An outlet flap on a pool robot's dome hangs on two 3 mm trunnions in bearings that are open at the bottom, and something must keep them in. With the origin midway between the bearings on the hinge's axis, z up and y toward the flap's free edge, the bearings span x = ±19.1 to ±22.7 mm and end 1.7 mm below the axis. Two dome bosses, 6 mm across with 2.3 mm pilot holes, stand at x = ±29, y = -5 and end 5.7 mm below it. The flap and the pump's duct need the space between x = ±19 wherever y is above -12; from y = 5.2 on, the duct spreads to x = ±22. Suction pulls the flap inward with up to 8 N; all of it is flooded with pool water, and the yearly need is 200,000.

The load is small, so the shape follows access and assembly. One piece under both bearings needs only two screws and cannot be fitted on one side and forgotten on the other. ABS is stiff enough, cheap and safe in pool water when out of the sun, and a two-plate mould forms it.

It is a bow, 2 mm thick. Two arms, 15 mm wide, lie under the bearings and leave 38.2 mm free between them for flap and duct. A 6 mm bar joins them behind the hinge, where nothing moves.

The arms end at y = 4.0, 1.2 mm short of the wide part of the duct. Arms 1 mm longer would leave only 0.2 mm, which the cups' play of 0.15 mm and the spread of the mouldings can use up. The 4 mm of arm beyond the hinge's axis are enough, as a trunnion reaches only 1.5 mm from it.

The top lies against the bearings' ends, 1.7 mm under the axis. A 3 mm trunnion then has 0.2 mm of room under it and turns freely.

The bosses reach 4 mm lower than the bearings. Two cups, 10.4 mm across, take them in and place the keeper sideways before a screw is driven. Each cup has a 2 mm floor with a 3.2 mm hole.

The part in build123d (millimetres):

```python
"""Flap keeper. A bow under the flap's trunnions. Its top is at z = 0, 1.7 under the hinge's axis, which lies at y = 73 here."""

import math
from build123d import *

SMALL_CLEAR = 3.2
SMALL_BOSS = 6
FLAP_X = 18.4
KEEPER_X = 29
KEEPER_Y = 68
KEEPER_BOW = 57


def tan(degrees):
    return math.tan(math.radians(degrees))


def pin(d, z0, z1, draft=1):
    """A drafted round boss or core pin: d across at z0, narrowing toward z1."""
    plane = Plane((0, 0, z0), x_dir=(1, 0, 0), z_dir=(0, 0, z1 - z0))
    high = abs(z1 - z0)
    return Solid.make_cone(d / 2, d / 2 - high * tan(draft), high, plane) if draft else Solid.make_cylinder(d / 2, high, plane)


with BuildPart() as keeper:
    with BuildSketch() as bow:
        with Locations((0, KEEPER_BOW)):
            Rectangle(2 * KEEPER_X, 6)
        with GridLocations(2 * FLAP_X + 16.4, 1, 2, 1), Locations((0, 65.5)):  # arms that end 1.2 short of the duct's wide part
            Rectangle(15, 23)
        fillet(bow.vertices(), 2)
    extrude(amount=-2)
    with GridLocations(2 * KEEPER_X, 1, 2, 1), Locations((0, KEEPER_Y)):  # cups that take the dome's bosses
        add(pin(10.4, -1, -6, 2))
        add([pin(SMALL_BOSS + 0.3, -4, 1, -2), pin(SMALL_CLEAR, -7, 0, 0)], mode=Mode.SUBTRACT)

result = keeper.part
```
